At the right end of a sheet bender, one frame carries three rolls and lets the top one out forwards, so that a closed tube can slide off. Datum: middle of the foot's underside; (rearward, up) in mm.

- Top roll axis: (15, 200). A sliding sleeve with a 31.94 nose holds it, entering 24 from outside. With the sleeve pulled, a 24 mm journal must pass out forwards; free, it sags up to 7.
- Lower and rear bushes: 44 round, flats 31.9 apart and 42.5 long, 44 collars on the inside. Lower axis (15, 145 to 150), upright; rear along a line leaning 20° forward through (67, 190), from 45 below to 3 above.
- M12 adjusters: from the front at height 130.6, behind a 10 mm pin; from below along the rear line.
- Base: M12 bolts from below at ±50.

The top roll pushes up with 1400 N and forward with 210 N. Annual need: 600.

The seat must hold a round nose yet release a thinner journal. So it is a 32 mm bore, 24 mm deep from the outer face, that opens forward through a mouth 25 mm high. The nose can't pass the mouth; the 24 mm journal can.

A sagging journal would strike the mouth's lower lip on its way back. The floor therefore falls at 15° toward the front, 9 mm in all, and lifts it. The upper jaw stops 25 mm in front of the roll's axis, which leaves the ramp open from above.

Grey iron, sand cast and machined, suits the shape at this volume. Between the seat and the rear slot stand 14 mm of iron. If that wall alone took the 1400 N, it would see about 25 MPa, which is low for grey iron. The frame is 45 mm thick to guide the bushes, with 32 mm slots and recesses for their collars. Pockets lighten it above a 24 mm foot.

The model, in CadQuery:

```python
"""Right frame: x to the rear, y up, the outer face on z = 0. It is built toward +z, then mirrored, so its inner face ends at z = -45."""

from math import cos, radians, sin, tan
import cadquery as cq

ROLL_D = 50
ROLL_Y, TOP_H = 15, 200
GAP_MAX = 5
MID_H = TOP_H - ROLL_D - GAP_MAX / 2
REAR_Y, REAR_H, LEAN = 67, 190, 20
REAR_DOWN, REAR_UP = 45, 3
FRAME_T = 45
FRAME_D = 150
FRAME_H = 240
FRONT = -FRAME_D / 2
STOCK, DRAFT, PARTING, EDGE_R, CORNER_R = 2, 1, 6, 4, 6
BACK_WALL, SCREW_BOSS = 33, 88  # from the rear roll's axis: across its slot, and down it
MOUTH, JAW_Y = 25, -10
MOUTH_H = TOP_H - MOUTH / 2
RAMP_Y, RAMP_L, RAMP_ANGLE = -30, 35, 15  # the mouth's floor falls 9 to the front, and picks up the swung-out roll, which sags 5 to 7
RAMP = ((RAMP_Y, MOUTH_H), (RAMP_Y - RAMP_L, MOUTH_H - RAMP_L * tan(radians(RAMP_ANGLE))))
RIGHT_BROW = ((JAW_Y, FRAME_H), (JAW_Y, MOUTH_H + STOCK), *[(y, h + STOCK) for y, h in RAMP], (FRONT - STOCK, 166))
STEP_H, STEP_W, STEP_DEPTH = 181, 30, 12  # the floor steps down at the inner face
ARCH_W, ARCH_H = 66, 10  # between the feet
POCKET_W, POCKET_H, POCKET_LOW, POCKET_DEPTH, RIB, RIB_SUNK = 53, 86, 24, 34, 10, 3  # open to the inner face, with a sunk rib between them
FOOT_BOLT_Y = 50
TOOLING_D, TOOLING_HOLES = 6.6, ((48, 120), (41, 170))  # for the screws that hold a frame on the mill
SLOT_W, SLOT_R = 32, 6.5  # for the bushes
RECESS_W, RECESS_DEPTHS = 52, (2, 3.5)  # for the collars, the rear ones with room to tilt for a cone
BUSH_D = 44
WEDGE_ANGLE = 40
WEDGE_H = MID_H - BUSH_D / 2 * cos(radians(WEDGE_ANGLE))
WEDGE_BORE, WEDGE_BORE_L, GAP_TAP = 10.2, 82, 53
ADJUST_D = 12
NOSE_D = 32
SEAT_DEPTH = 24
SIDES = (-1, 1)
REAR = cq.Location((REAR_Y, REAR_H, 0), (0, 0, LEAN))  # the rear roll on a frame's face; y runs up its slot


def on_slot(across, along):
    return tuple((REAR * cq.Location((across, along, 0))).toTuple()[0])[:2]


SLOTS = (
    (cq.Location((ROLL_Y, MID_H, 0)), GAP_MAX),
    (REAR * cq.Location((0, (REAR_UP - REAR_DOWN) / 2, 0)), REAR_UP + REAR_DOWN),
)


def slot(middle, travel):
    return (
        cq.Workplane(cq.Plane(middle))
        .box(SLOT_W, BUSH_D + travel, FRAME_T, centered=(True, True, False))
        .edges("|Z")
        .fillet(SLOT_R)
    )


def recess(middle, travel, depth):
    return (
        cq.Workplane(cq.Plane(middle))
        .workplane(offset=FRAME_T)
        .slot2D(travel + RECESS_W, RECESS_W, 90)
        .extrude(-depth)
    )


def mouth():
    top, foot = RAMP
    beyond = (2 * foot[0] - top[0], 2 * foot[1] - top[1])
    return (
        cq.Workplane("XY")
        .moveTo(ROLL_Y, MOUTH_H)
        .threePointArc((ROLL_Y + MOUTH / 2, TOP_H), (ROLL_Y, TOP_H + MOUTH / 2))
        .lineTo(beyond[0], TOP_H + MOUTH / 2)
        .lineTo(*beyond)
        .lineTo(*top)
        .close()
        .extrude(FRAME_T)
    )


def floor_step():
    return (
        cq.Workplane("XY", origin=((ROLL_Y + FRONT) / 2, STEP_H + STEP_W / 2, FRAME_T))
        .slot2D(ROLL_Y - FRONT + STEP_W, STEP_W)
        .extrude(-STEP_DEPTH)
    )


def edge_hole(x, y, heading, d, depth, tap, tap_depth):
    """A hole drilled into a frame's edge; heading 0 runs to the rear, 90 up."""
    along = (cos(radians(heading)), sin(radians(heading)), 0)
    plane = cq.Plane(origin=(x, y, FRAME_T / 2), xDir=(0, 0, 1), normal=along)
    thread = cq.Workplane(plane).circle(tap / 2).extrude(tap_depth)
    return cq.Workplane(plane).circle(d / 2).extrude(depth).union(thread)


FRAME_HOLES = [
    *[edge_hole(s * FOOT_BOLT_Y, 0, 90, 10.2, POCKET_LOW + 12, tap=12, tap_depth=POCKET_LOW + 8) for s in SIDES],
    edge_hole(FRONT, WEDGE_H, 0, WEDGE_BORE, WEDGE_BORE_L, tap=ADJUST_D, tap_depth=GAP_TAP),
    edge_hole(*on_slot(0, -SCREW_BOSS - 1), 90 + LEAN, 10.2, 32, tap=ADJUST_D, tap_depth=27),
]


def drafted(sketch, parting, end, angle):
    """The sketch at the height of the parting, drawn out to the end with draft."""
    return cq.Workplane("XY", origin=(0, 0, parting)).placeSketch(sketch).extrude(end - parting, taper=angle)


def frame_casting(brow):
    """As cast, with stock on the feet and the front edge."""
    back = FRAME_D / 2
    heel = on_slot(BACK_WALL, -SCREW_BOSS)
    throat = (back, heel[1] - (heel[0] - back) * tan(radians(LEAN)))
    crown = (heel[0] - (FRAME_H - heel[1]) * tan(radians(LEAN)), FRAME_H)
    arch = [(-ARCH_W / 2, -STOCK), (2 - ARCH_W / 2, ARCH_H), (ARCH_W / 2 - 2, ARCH_H), (ARCH_W / 2, -STOCK)]
    toe = (FRONT - STOCK, -STOCK)
    outline = (
        cq.Sketch()
        .polygon([toe, *arch, (back, -STOCK), throat, heel, crown, *brow, toe])
        # throat, heel and crown
        .vertices(cq.selectors.BoxSelector((back - 5, 50, -1), (back + 60, FRAME_H + 5, 1)))
        .fillet(2 * CORNER_R)
        .reset()
        # feet and arch
        .vertices(cq.selectors.BoxSelector((FRONT - 5, -5, -1), (back + 5, ARCH_H + 5, 1)))
        .fillet(CORNER_R)
        .reset()
        # brow
        .vertices(cq.selectors.BoxSelector((FRONT - 5, 150, -1), (0, FRAME_H + 5, 1)))
        .fillet(CORNER_R)
        .reset()
    )
    casting = (
        drafted(outline, PARTING, FRAME_T, DRAFT)
        .union(drafted(outline, PARTING, 0, DRAFT))
        .faces(">Z or <Z")
        .edges()
        .fillet(EDGE_R)
    )

    pocket_y = POCKET_LOW + POCKET_H / 2
    pocket = cq.Sketch().rect(POCKET_W, POCKET_H).vertices().fillet(CORNER_R).reset()
    pocket = drafted(pocket, FRAME_T, FRAME_T - POCKET_DEPTH, 2 * DRAFT).faces("<Z").edges().fillet(EDGE_R)
    for s in SIDES:
        casting = casting.cut(pocket.translate((s * (POCKET_W + RIB) / 2, pocket_y, 0)))

    over_rib = cq.Sketch().rect(2 * POCKET_W + RIB, POCKET_H).vertices().fillet(CORNER_R).reset()
    over_rib = drafted(over_rib, FRAME_T, FRAME_T - RIB_SUNK, 2 * DRAFT)
    return casting.cut(over_rib.translate((0, pocket_y, 0)))


def frame(casting):
    """The machining, except for the mouth, its floor's step and the seat."""
    # feet and front edge
    machined = casting.intersect(
        cq.Workplane("XY", origin=(FRONT, 0, -1)).box(2 * FRAME_D, FRAME_H + 1, FRAME_T + 2, centered=False)
    )
    for (middle, travel), depth in zip(SLOTS, RECESS_DEPTHS):
        machined = machined.cut(slot(middle, travel)).cut(recess(middle, travel, depth))
    for hole in FRAME_HOLES:
        machined = machined.cut(hole)
    return machined.cut(cq.Workplane("XY").pushPoints(TOOLING_HOLES).circle(TOOLING_D / 2).extrude(FRAME_T))


right = (
    frame(frame_casting(RIGHT_BROW))
    .cut(mouth())
    .cut(floor_step())
    .cut(cq.Workplane("XY", origin=(ROLL_Y, TOP_H, 0)).circle(NOSE_D / 2).extrude(SEAT_DEPTH))
)

result = right.mirror("XY")
```
